We need a tyre for the free-turning front wheels of a mower that works on fine turf every night. The axle runs 80 mm above the ground, between fork cheeks 88 mm apart.

The wheel's core comes as two nylon halves, pushed in from both sides and bonded. Together they are 117.3 mm across at the wheel's middle and 118 mm at 37 mm to either side; from there to 40 mm each has a flange of 124 mm. The wheel carries about 200 N, with knocks of 750 N, rolls through thorns and wet clippings, and swivels on the spot when the mower turns. A puncture at night would strand the machine. 1,600 tyres a year.

An air-filled tyre could go flat at night, so this one is solid: natural rubber about 19 mm thick, compression moulded. It is 81.3 mm wide, which leaves 3.4 mm to each fork cheek and spreads the load on the turf.

The bore copies the core's slight taper, and a step at each side takes the 124 mm flange, so the halves find their depth before the glue sets. The rubber reaches 0.6 mm past the core's face and shields its edge.

The shoulders are well rounded, because the wheel swivels on the spot and a square edge would dig in. The tread is shallow for the same reason: four rows of 24 arrow-shaped lugs, only 2 mm high, on a base of 156 mm. Alternate rows are shifted by half a pitch, so the wheel doesn't drop between lugs. The tread's mould opens in four radial segments, which draw off the lugs without tearing them.

The part in CadQuery (millimetres):

```python
"""Caster tyre."""

import cadquery as cq

CASTER_R, CASTER_W, CASTER_RIM_R, CASTER_LUGS = 80, 82, 62, 24


def turned(profile):
    """A solid of revolution about z from corners (radius, z)."""
    return cq.Workplane("XZ").polyline(profile).close().revolve(360, (0, 0, 0), (0, 1, 0))


def arrow(x, z, more):
    """The outline of a lug at x, grown along y by more."""
    corners = [(-6 - more, z - 7), (1 + more, z - 7), (7 + more, z), (1 + more, z + 7), (-6 - more, z + 7), (-more, z)]
    return cq.Wire.makePolygon([cq.Vector(x, u, v) for u, v in corners], close=True)


CASTER_FACE = CASTER_W / 2 - 1
CASTER_SEAT_R = CASTER_RIM_R - 3

base, half = CASTER_R - 2, CASTER_W / 2
side = [
    (CASTER_SEAT_R - 0.35, 0),
    (CASTER_SEAT_R, CASTER_FACE - 3),
    (CASTER_RIM_R, CASTER_FACE - 3),
    (CASTER_RIM_R, CASTER_FACE),
    (base - 10, half),
    (base, half - 8),
]
tyre = (
    turned([*side, *[(r, -z) for r, z in reversed(side[1:])]])
    .edges(cq.selectors.RadiusNthSelector(-1))
    .fillet(14)
    .edges(">Z or <Z")
    .fillet(6)
)

band = turned([(base - 5, -half + 7), (CASTER_R, -half + 12), (CASTER_R, half - 12), (base - 5, half - 7)])
lugs = []
for row, z in enumerate((-25.5, -8.5, 8.5, 25.5)):
    block = cq.Solid.makeLoft([arrow(CASTER_R - 4.5, z, 5.4), arrow(CASTER_R + 0.5, z, -0.6)], True)
    lug = cq.Workplane(obj=block).intersect(band).val()
    for k in range(CASTER_LUGS):
        angle = 360 * (k + row % 2 / 2) / CASTER_LUGS
        lugs.append(lug.moved(cq.Location(cq.Vector(0, 0, 0), cq.Vector(0, 0, 1), angle)))

result = cq.Workplane(obj=tyre.val().fuse(*lugs).clean())
```
